The rotor of our 200-step motor has two toothed halves, each a 12 mm stack of 24 sheets, with an axially magnetised ring between them, 24.5 mm outside and 12.7 mm inside. This sheet fills 46 of the 48 places: 460,000 a year. The other two go to an end sheet on each half, pierced where this one has dimples, so that the half ends flat.

The halves go onto a shaft of 12.47 mm with two flats 11.47 mm apart, and are bonded there. One half is turned over, so that the two face each other, and their teeth must then stand half a pitch apart. Around them is a stator bore of 26 mm with teeth at a pitch of 7.2°; the gap is 0.05 mm. The rotor turns at up to 1,512 rpm and gives about 0.3 N m. Each half must hold together before it reaches the shaft.

One sheet should serve both halves, so that one die makes them all. A pitch of 7.2° gives 50 teeth. I set them a quarter pitch, 1.8°, off the bore's flats. Turning one half over moves its teeth 1.8° the other way, and the two end up 3.6° apart: half a pitch, with no second part.

The sheets are stamped from 0.5 mm M400-50A in a progressive die. Five half-sheared dimples, 1.5 mm across at 9.3 mm radius, lock each sheet to the next. The bore is 12.5 mm with flats at 11.5 mm, which leaves 0.03 mm for the bond. That play is too much to set the teeth by, so a comb should hold the halves while the bond cures.

The outside is ground to 25.9 mm on the finished shaft, since stamped edges wouldn't keep a 0.05 mm gap. A sheet stamped at 25.9 mm would leave nothing to grind, so this one is stamped at 26.1 mm, for 0.1 mm of stock all round. The tooth gaps are 1 mm wide; they are stamped 0.7 mm deep and end at 0.6 mm. The end sheets are ground along with these, so I ask their designer for the same outline: 26.1 mm, with gaps 0.7 mm deep.

The part in build123d (millimetres):

```python
"""Rotor lamination."""

from math import cos, radians, sin
from build123d import *

SHEET = 0.5
STATOR_BORE = 26
SLOT_R = 0.25
GAP_W, GAP_DEPTH, GAP_R = 1, 0.6, 0.25  # the gaps between teeth, which leave a tooth 0.39 of its pitch; their depth counts from the ground outside
DIMPLE_D = 1.5
DIMPLE_H = 0.25
ROTOR_TEETH = 50
ROTOR_BORE, ROTOR_FLATS = 12.5, 11.5  # two flats key each half to the shaft
AIR_GAP = 0.05  # the stator's bore is honed, and the rotor is ground on its shaft
GRIND_STOCK = 0.1  # all round
ROTOR_DIMPLES, ROTOR_DIMPLE_R = 5, 9.3
TOOTH_ANGLE = 360 / ROTOR_TEETH
ROTOR_GAP_ANGLES = [(k + 1 / 4) * TOOTH_ANGLE for k in range(ROTOR_TEETH)]
ROTOR_D = STATOR_BORE - 2 * AIR_GAP  # as ground
STAMPED_D = ROTOR_D + 2 * GRIND_STOCK
ON_FLOOR = (Align.CENTER, Align.CENTER, Align.MIN)


def turned(point, angle):
    """A point of the plane, turned about the centre line."""
    c, s = cos(radians(angle)), sin(radians(angle))
    return (point[0] * c - point[1] * s, point[0] * s + point[1] * c)


ROTOR_DIMPLE_PLACES = [turned((ROTOR_DIMPLE_R, 0), 360 * k / ROTOR_DIMPLES) for k in range(ROTOR_DIMPLES)]


def rotor_bore():
    with BuildSketch() as bore:
        Circle(ROTOR_BORE / 2)
        Rectangle(2 * ROTOR_BORE, ROTOR_FLATS, mode=Mode.INTERSECT)
        fillet(bore.vertices(), SLOT_R)
    return bore.sketch


def rotor_plate():
    with BuildSketch() as plate:
        Circle(STAMPED_D / 2)
        add(rotor_bore(), mode=Mode.SUBTRACT)
        with PolarLocations(ROTOR_D / 2, ROTOR_TEETH, start_angle=ROTOR_GAP_ANGLES[0]):
            RectangleRounded(2 * GAP_DEPTH, GAP_W, GAP_R, mode=Mode.SUBTRACT)
    return plate.sketch


plate = rotor_plate()
dimples = ROTOR_DIMPLE_PLACES
pierced = False

with BuildPart() as sheet:
    extrude(plate, amount=SHEET)
    with Locations(*dimples):
        Cylinder(DIMPLE_D / 2, SHEET if pierced else DIMPLE_H, align=ON_FLOOR, mode=Mode.SUBTRACT)
    if not pierced:
        with Locations(*[(x, y, SHEET) for x, y in dimples]):
            Cylinder(DIMPLE_D / 2, DIMPLE_H, align=ON_FLOOR)

result = sheet.part
```
